This skin piece closes the starboard bow of a flooded underwater vehicle round a lamp, must leave the lamp's 25 mm window clear, and takes the bumps when the 5 kg vehicle meets a wall at 1 m/s; 1,500 are needed a year. Measured from the centre of the lamp's front face, the lamp is 33 mm across and runs aft, a metal tongue 4 mm thick lies 24.5 to 33.5 inboard and 5.5 to 9.5 up with its tip 31 ahead, and an upright 2.9 mm screw 24 outboard and 16 aft clamps whatever lies between shell faces 1.5 and 4 up. The hull's edge behind passes 18 ahead at 33.5 inboard and 7 aft at 30.5 outboard, the nose's edge runs about 36 inboard at 15 up and 17 inboard at 22 down, and the piece goes on from ahead, within 60 mm forward and 45 mm outboard, up and down.

The piece slides on from ahead, so everything that holds it points aft: a fork over the tongue, a sleeve round the lamp and one screwed tab. The mould opens along the same line and needs no slide; only the tab's 3.2 mm hole is drilled across it. PC-ABS takes knocks and moulds well at a wall of about 2 mm: the skin has 2.2 mm along the hull's axes, and 1.9 mm where it slants.

The fork overlaps the tongue by 5 mm with about 0.3 mm clear above and below. The sleeve has the same play and covers the lamp's first 4 mm. The tab is 2.3 mm thick at its end, for the 2.5 mm gap. One screw is enough, as fork and sleeve stop the rest from lifting.

Ahead of the lamp the skin flares from about 28 to 42 mm, which leaves the window clear from ahead. Inboard the bowl's rim stands 21 mm from the axis and 39 mm ahead of the lamp, so it cuts off light that leaves the window's middle at more than about 28° to that side. Fillets behind this bowl make two spots up to about 5.6 mm thick, by estimate; the first shots must be checked there for sink. Just outside the sleeve, outboard and above, the bowl's plain back would leave a floor only about 1.1 mm thick, too thin for a piece that takes bumps; a pad sets the back up to 1 mm further aft there, which gives about 2 mm. The pad buries the fillets beside it, and the model below draws its corners sharp; the mould's edges that form them must be rounded to 0.3 mm.

CAD program (CadQuery, mm):

```python
"""Starboard fairing, in the hull's frame: x to port, y aft, z up.

The centre of the lamp's front face lies at (-93.5, 70, -1.5). The piece is drawn for port, then mirrored.
"""

import math
import cadquery as cq

SIDES = (1, -1)
WALL = 2.5
BOWL_ROOT = 1
RIB_ROOT = 0.8
TAB_ROOT = 0.6
SEAM = 0.4
FAR = 500
CHEEK_NOSE, CHEEK_Y, CHEEK_BEAM, CHEEK_HEIGHT = 12, 166, 152, (47.5, 50)
CHEEK_FADE = (120, 105)  # station and length over which the cheeks sink into the hull
CHEEK_STATIONS = (20, 204)
BROW_SEAM = [(0, 38), (34, 42), (60, 52), (84, 66), (104, 75), (124, 77), (150, 76)]  # x, y
FAIRING_SEAM = [(62, 40), (59.5, 24), (57.5, 14), (62, 0), (67.5, -12), (76, -24), (93, -40)]  # x, z
LAMP_X, LAMP_Y, LAMP_Z = 93.5, 70, -1.5
LAMP_BOWL = [(23, 5, 0, 0), (21, 62, 17, 12), (14.2, 66, 3, 1.5), (13.6, 72, 0, 0)]
BOWL_BACK = [(25, 5, 0, 0), (25, 62, 21.2, 15.2), (16.2, 67.2, 3, 1.5), (15.6, 69.7, 0, 0)]
BOWL_PAD = [(25, 5, 0, 0), (25, 61.7, 25.2, 18.3), (16.2, 66.9, 7, 4.6), (15.6, 71, 0, 0)]  # outboard it stands up to 1 mm aft of that back, for a floor of 2 mm
LAMP_PLAY, SOCKET_FLOOR = 0.3, (-1.5, 10)  # round the lamp in its sleeve; where the floor turns forward, and how far
FAIRING_GATE = ((122, 123.8), (75.4, 77), (-2, 2))
CARRIER_Z = 4
CARRIER_T = 4
SHELL_SCREWS = [(117.5, 86), (98, 200), (76, 295), (23, 368)]  # the first also holds the lamp fairing
TAB, RIB = 2.5, 1.5
FAIRING_FORK = (62, 80, 44)
FAIRING_SLEEVE_Y = 74
LAMP_RING_R = 16.5


def spun(profile):
    """A solid of revolution about the lamp's axis from (radius, distance ahead of the sleeve's end) corners."""
    plane = cq.Plane((LAMP_X, FAIRING_SLEEVE_Y, LAMP_Z), (1, 0, 0), (0, 0, -1))
    return cq.Workplane(plane).polyline(profile).close().revolve(360, (0, 0), (0, 1))


def slab(x, y, z):
    size = [max(v) - min(v) for v in (x, y, z)]
    return cq.Workplane("XY").box(*size, centered=False).translate((min(x), min(y), min(z)))


def tapered(plane, width, height, corner, length, draft=1.0):
    """A rounded rectangle on a plane, drawn out over a length and growing by its draft."""
    grow = length * math.tan(math.radians(draft))
    start = cq.Sketch().rect(width, height).vertices().fillet(corner)
    end = cq.Sketch().rect(width + 2 * grow, height + 2 * grow).vertices().fillet(corner + grow)
    return cq.Workplane(plane).placeSketch(start, end.moved(cq.Location(cq.Vector(0, 0, length)))).loft(ruled=True)


def polar(radius, angle):
    return radius * math.cos(math.radians(angle)), radius * math.sin(math.radians(angle))


def ahead(y, x, z):
    """A frame at station y that looks forward: X to port, Y up."""
    return cq.Plane((x, y, z), (1, 0, 0), (0, -1, 0))


def smooth(points):
    """A closed, smooth ring through the points."""
    points = [cq.Vector(*p) for p in points]
    way = (points[1] - points[-1]) * (2 / 3) - (points[2] - points[-2]) * (1 / 12)
    edge = cq.Edge.makeSpline([*points, points[0]], tangents=[way, way], parameters=list(range(len(points) + 1)), scale=False)
    return cq.Wire.assembleEdges([edge])


def cheeks(wall=0.0):
    """The flat, wide body that stands out of the hull as the two lamp pods."""
    reach = CHEEK_Y - CHEEK_NOSE - wall
    first, last = (math.acos((CHEEK_Y - y - wall) / reach) for y in CHEEK_STATIONS)
    ways = [(math.sin(n * math.tau / 24), math.cos(n * math.tau / 24)) for n in range(24)]
    rings = []
    for k in range(17):
        turn = first + (last - first) * k / 16
        y = CHEEK_Y - reach * math.cos(turn)
        run = max(y + wall / 2 - CHEEK_FADE[0], 0) / CHEEK_FADE[1]
        beam, above, below = ((size * (1 - run**3) - wall) * math.sin(turn) for size in (CHEEK_BEAM, *CHEEK_HEIGHT))
        rings.append(smooth([(beam * x, y, (above if z > 0 else below) * z) for x, z in ways]))
    return cq.Workplane(obj=cq.Solid.makeLoft(rings))


def bow(shift=0.0):
    """All that lies ahead of the seam over the brow."""
    line = [(-x, y + shift) for x, y in BROW_SEAM[:0:-1]] + [(x, y + shift) for x, y in BROW_SEAM]
    return (
        cq.Workplane("XY")
        .spline(line)
        .lineTo(FAR, line[-1][1])
        .lineTo(FAR, -FAR)
        .lineTo(-FAR, -FAR)
        .lineTo(-FAR, line[0][1])
        .close()
        .extrude(FAR / 2, both=True)
    )


def flank(shift=0.0, draft=0.0):
    """All that lies outboard of the seam between nose and lamp fairing."""
    line = [(x + shift, z) for x, z in FAIRING_SEAM]
    outline = cq.Workplane("XZ").spline(line).lineTo(200, line[-1][1]).lineTo(200, line[0][1]).close().val()
    return cq.Workplane(obj=cq.Solid.extrudeLinear(outline, [], cq.Vector(*polar(120, 90 + draft), 0)))


def lamp_bowl(sections):
    ways = [polar(1, 90 + 22.5 * k) for k in range(16)]
    rings = [
        smooth([(LAMP_X + radius * x, y + rake * x - sweep * x * x, LAMP_Z + radius * z) for x, z in ways])
        for radius, y, rake, sweep in sections
    ]
    return cq.Workplane(obj=cq.Solid.makeLoft(rings, True))


def blended(body, tools, radius):
    """A body less those tools, and a fillet where they meet it."""
    old = cq.Compound.makeCompound(body.edges().vals() + tools.edges().vals())

    def is_new(edge):
        return cq.Vertex.makeVertex(*edge.positionAt(0.5).toTuple()).distance(old) > 1e-3

    return body.cut(tools).edges().filter(is_new).fillet(radius)


def screw_tab(x, y, root, width, top):
    """A flat tongue that reaches aft from root to a screw at x, y."""
    return tapered(ahead(y + 5, x, top - TAB / 2), width, TAB - 0.2, 0.5, y + 5 - root, 0.55)


def lamp_socket():
    """The bore of a fairing's sleeve; inboard its floor follows the brow seam."""
    bore, floor, (knee, sweep) = LAMP_RING_R + LAMP_PLAY, LAMP_Y - LAMP_PLAY, SOCKET_FLOOR
    corners = [(-20, floor - sweep), (knee, floor), (20, floor), (20, FAIRING_SLEEVE_Y), (-20, FAIRING_SLEEVE_Y)]
    plan = (
        cq.Sketch()
        .polygon([*corners, corners[0]])
        .vertices(cq.selectors.NearestToPointSelector((knee, floor, 0)))
        .fillet(6)
    )
    return (
        cq.Workplane("XY", origin=(LAMP_X, 0, LAMP_Z))
        .placeSketch(plan)
        .extrude(20, both=True)
        .intersect(spun([(0, 0), (bore, 0), (bore - 0.5, 32), (0, 32)]))
        .edges()
        .filter(lambda edge: edge.positionAt(0.5).y < LAMP_Y)
        .fillet(RIB_ROOT)
    )


def fairing_forms():
    """It is held at three places: a fork on the metal tongue, a sleeve on the lamp and a screwed tab."""
    inner, beyond, end = FAIRING_FORK
    sleeve_r = LAMP_RING_R + LAMP_PLAY + RIB
    upper, lower = (
        tapered(ahead(end, (inner + beyond) / 2, CARRIER_Z + CARRIER_T / 2 + side * (CARRIER_T / 2 + 1.35)), beyond - inner, 2, 0.3, 22, 0.8)
        for side in SIDES
    )
    outer = cheeks().union(slab(*FAIRING_GATE)).cut(lamp_bowl(LAMP_BOWL))
    room = blended(cheeks(WALL - 0.3), lamp_bowl(BOWL_BACK), BOWL_ROOT)
    room = blended(room, upper.union(lower), TAB_ROOT)
    room = room.union(slab((-200, 190), (5, 220), (-100, 100)).cut(flank(-SEAM / 2, -0.8).intersect(bow(-SEAM))))
    hollow = (
        blended(room, spun([(0, 0), (sleeve_r, 0), (sleeve_r + 0.5, 32), (0, 32)]), RIB_ROOT)
        .cut(lamp_bowl(BOWL_PAD))
        .cut(screw_tab(SHELL_SCREWS[0][0] - 1.4, SHELL_SCREWS[0][1], 62, 9, TAB))
        .union(lamp_socket())
    )
    return outer, hollow


def make_port_fairing():
    outer, hollow = fairing_forms()
    screw_hole = cq.Workplane("XY", origin=(*SHELL_SCREWS[0], -1)).circle(3.2 / 2).extrude(5)
    return outer.cut(hollow).cut(screw_hole)


result = make_port_fairing().mirror("YZ")
```
